- One of a pair on which a prosthesis's screw drive swings in its yoke, a few degrees at each step.
- Datum: the flat on the side of the drive housing.
- The housing, of aluminium 7075-T6, has an 8 mm reamed bore there. After 9 mm it opens into a chamber where a coupling spins, so nothing may reach in.
- The yoke's lug is 6.5 mm thick and begins 1.05 mm from the flat. It holds a plain bush of 10 mm bore, 7 mm long, whose flange fills the gap.
- The pin stays fast in the housing and turns in the bush. It must come out again for service, from the outside.
- Load: 1.25 kN across the pin, reversing in part as the wearer walks.
- Sweat and odd splashes.
- Twenty a year.

A pin right through the housing would meet the coupling, so each side has its own short pin. Its seat is 8.5 mm long and stops 0.5 mm before the chamber. At 8.04 mm it is a press fit in the bore.

The 9.96 mm shank runs in the bush and shoulders against the housing flat. It is 7.8 mm long, which keeps the 12 mm head 0.25 mm clear of the lug.

The load acts about 4 mm from the flat, so the 8 mm root sees 1250 x 4 / 50.3 = 100 MPa. The sharp step raises that locally, which is why the pin is turned from tempered 42CrMo4. Nickel plating guards it against sweat. Only the seat is masked: the shank is plated too, or it would rust and wear the bush, and it measures 9.96 mm over the plating.

An M4 thread in the head takes a puller screw. Its drilled hole ends nearly 2 mm before the step, so it doesn't weaken the root. The press fit grips the seat's 200 mm2 at about 170 MPa, so with friction of 0.15 the pin takes some 170 x 200 x 0.15 = 5.1 kN to draw. The seat also goes in with retaining compound. It must be a removable grade: at about 10 MPa that adds 10 x 200 = 2 kN, 7.1 kN in all. An M4 screw of class 8.8 is good for only 5.1 kN, so the puller's must be of class 12.9, good for 8.5 kN. A permanent grade of 25 MPa would add 5 kN and overload even that screw.

The part in build123d (millimetres):

```python
"""Pivot pin. z = 0 lies under its head, and z points into the housing, whose flat is at z = 7.8."""

import math
from dataclasses import dataclass
from build123d import *

UP = (0, 0, 1)
RUN = 0.04
PRESS = 0.04
LEAD_IN = 0.4
PITCH = {2.5: 0.45, 3: 0.5, 4: 0.7, 5: 0.8, 6: 1}
DRILL_POINT, REAM_STOCK, REAM_SHORT = 140, 0.1, 0.6


@dataclass
class Holes:
    """Like holes: each mouth with its direction, the drill or reamer, the depth at full size, tap and countersink."""
    mouths: list
    d: float
    depth: float
    tap: float = 0
    tap_depth: float = 0
    sink: float = 0
    reamed: bool = False
    flat: bool = False


def tapped(mouths, size, screw_depth):
    pitch = PITCH[size]
    return Holes(mouths, round(size - pitch, 2), screw_depth + 4 * pitch, size, screw_depth + 2 * pitch)


HEAD_GAP = 0.3
PIVOT_D = 10
BUSH_WALL = 1  # ISO 3547 flanged bushes, lined with PTFE; the flanges take the side thrust
LUG_T = 6.5
PIVOT_SEAT_D, PIVOT_SEAT_L, PIVOT_HEAD_D, PIVOT_HEAD_T = 8, 8.5, 12, 2
PIVOT_SHANK_L = BUSH_WALL + LUG_T + HEAD_GAP


def half_section(points):
    """A sketch of (radius, z) points, to be revolved about z."""
    with BuildSketch(Plane.XZ) as section:
        Polygon(*points, align=None)
    return section.sketch


def drill(*groups):
    """Cuts groups of holes in the part that is being built."""
    for holes in groups:
        r, mouth = holes.d / 2, (holes.tap or holes.d) / 2
        wall = [(holes.sink / 2, 0), (mouth, holes.sink / 2 - mouth)] if holes.sink else [(mouth, 0)]
        if holes.tap:
            wall += [(mouth, holes.tap_depth), (r, holes.tap_depth)]
        wall.append((r, holes.depth))
        if holes.reamed and not holes.flat:
            wall += [(r - REAM_STOCK, holes.depth), (r - REAM_STOCK, holes.depth + REAM_SHORT)]
        point = 0 if holes.flat else wall[-1][0] / math.tan(math.radians(DRILL_POINT / 2))
        tool = revolve(half_section([(0, 0), *wall, (0, wall[-1][1] + point)]), Axis.Z, mode=Mode.PRIVATE)
        with Locations(*[Plane(place, z_dir=way).location for place, way in holes.mouths]):
            add(tool, mode=Mode.SUBTRACT)


PIVOT_END = PIVOT_SHANK_L + PIVOT_SEAT_L
PIVOT_OUTLINE = [(0, -PIVOT_HEAD_T), (PIVOT_HEAD_D / 2 - LEAD_IN, -PIVOT_HEAD_T), (PIVOT_HEAD_D / 2, LEAD_IN - PIVOT_HEAD_T), (PIVOT_HEAD_D / 2, 0), ((PIVOT_D - RUN) / 2, 0),
                 ((PIVOT_D - RUN) / 2, PIVOT_SHANK_L - 0.3), (PIVOT_D / 2 - 0.3, PIVOT_SHANK_L), ((PIVOT_SEAT_D + PRESS) / 2, PIVOT_SHANK_L),
                 ((PIVOT_SEAT_D + PRESS) / 2, PIVOT_END - 0.6), (PIVOT_SEAT_D / 2 - 0.3, PIVOT_END), (0, PIVOT_END)]
PULLER_HOLE = tapped([((0, 0, -PIVOT_HEAD_T), UP)], 4, 4.5)

with BuildPart() as pin:
    revolve(half_section(PIVOT_OUTLINE), Axis.Z)
    drill(PULLER_HOLE)

result = pin.part
```
